In a robot vacuum, the brush unit floats up and down while the dust drawer behind it stands still. A soft sleeve joins them. This part is the fixed end of that sleeve and the seat of the drawer's seal. Sizes are from the chassis floor and from the middle of the air passage.

- Air passage: 58 wide, from 5.8 to 19.8 mm up.
- In front, the sleeve's flange is glued on: 69.4 wide, from 0.2 to 25.4 up. It can pull upward with about 8 N.
- Behind, a foam seal of 65 x 21 is glued round the passage. The drawer presses it with 3 N.
- Two chassis posts have upright grooves, 19.8 high, 2.5 wide at the top and 2.1 at the floor. The grooves reach from 36 to 39.3 mm either side.
- A post of the top shell, 16 wide, ends 28 mm up, over the middle of the passage.
- It must go in from above, joined to the brush unit.
- 50,000 a year.

The sleeve and the seal need a flat plate with a window, one on each face. ABS suits the glue and the light loads. The plate is 2 mm thick, so it slides down the grooves and is nearly free of play at the floor.

It's 78 wide and 27.8 high. Its ends stand 3 mm deep in the grooves, and the shell's post, 0.2 mm above its top edge, keeps the sleeve from lifting it. No screws are needed, which matters because the plate arrives hanging on the brush unit.

Above the grooves nothing guides the top edge. A rib 70 long, 1.6 high and 2 deep stiffens it. It stands on the front face, just above the sleeve's flange, so the rear face stays flat for the foam. The piece is injection moulded, parted at that rear face, and gated on the top edge 25 mm to one side of the middle, where the mark touches nothing. In the middle it would meet the shell's post, only 0.2 mm above.

The part in build123d (millimetres):

```python
"""Inlet frame."""

import math
from functools import cache
from build123d import *

DRAFT = 0.6
FLOOR_Z = 16.2
FRAME_X = (-25, 53)
FRAME_Y = (55.9, 57.9)
FRAME_Z = 44
INLET_X = (-15, 43)
INLET_Z = (22, 36)


def poly(*points, r=0):
    area = sum(a[0] * b[1] - a[1] * b[0] for a, b in zip(points, points[1:] + points[:1]))
    face = Face(Wire.make_polygon(points if area > 0 else points[::-1]))
    return Sketch([face.fillet_2d(r, face.vertices()) if r else face])


def rect(x0, x1, y0, y1, r=0):
    return poly((x0, y0), (x1, y0), (x1, y1), (x0, y1), r=r)


class Pad(BasePartObject):
    """An outline extruded from z0 to z1 over its plane; it narrows toward z1 by the draft."""

    def __init__(self, outline, z0, z1, draft=DRAFT, plane=Plane.XY, mode=Mode.ADD):
        way, solids = Vector(0, 0, math.copysign(1, z1 - z0)), []
        for face in outline.faces():
            solid = Solid.extrude(Pos(0, 0, z0) * face, (0, 0, z1 - z0))
            if draft:
                solid = solid.draft([f for f in solid.faces() if abs(f.normal_at().Z) < 0.5], Plane((0, 0, z0), z_dir=way), draft)
            solids.append(plane.location * solid)
        super().__init__(Part(Compound(solids).wrapped), mode=mode)


class Slab(Pad):
    """An extrusion without draft."""

    def __init__(self, outline, z0, z1, plane=Plane.XY, mode=Mode.ADD):
        super().__init__(outline, z0, z1, 0, plane, mode)


ALONG_Y = Plane.XZ  # outlines in (x, z), extruded along -y
INLET_WAY = rect(*INLET_X, *INLET_Z, 2)


@cache
def make_inlet_frame():
    """Stands in two grooves of the chassis, so that the drawer's seal lies still while the brush unit floats.

    The chassis floor lies at z = 16.2 and the middle of the air passage at x = 14; the front is -y.
    """
    with BuildPart() as frame:
        Slab(rect(*FRAME_X, FLOOR_Z, FRAME_Z, 1.5) - INLET_WAY, -FRAME_Y[1], -FRAME_Y[0], ALONG_Y)
        Pad(rect(FRAME_X[0] + 4, FRAME_X[1] - 4, FRAME_Z - 1.8, FRAME_Z - 0.2), -FRAME_Y[0], 2 - FRAME_Y[0], plane=ALONG_Y)  # stiffens its top
    return frame.part


result = make_inlet_frame()
```
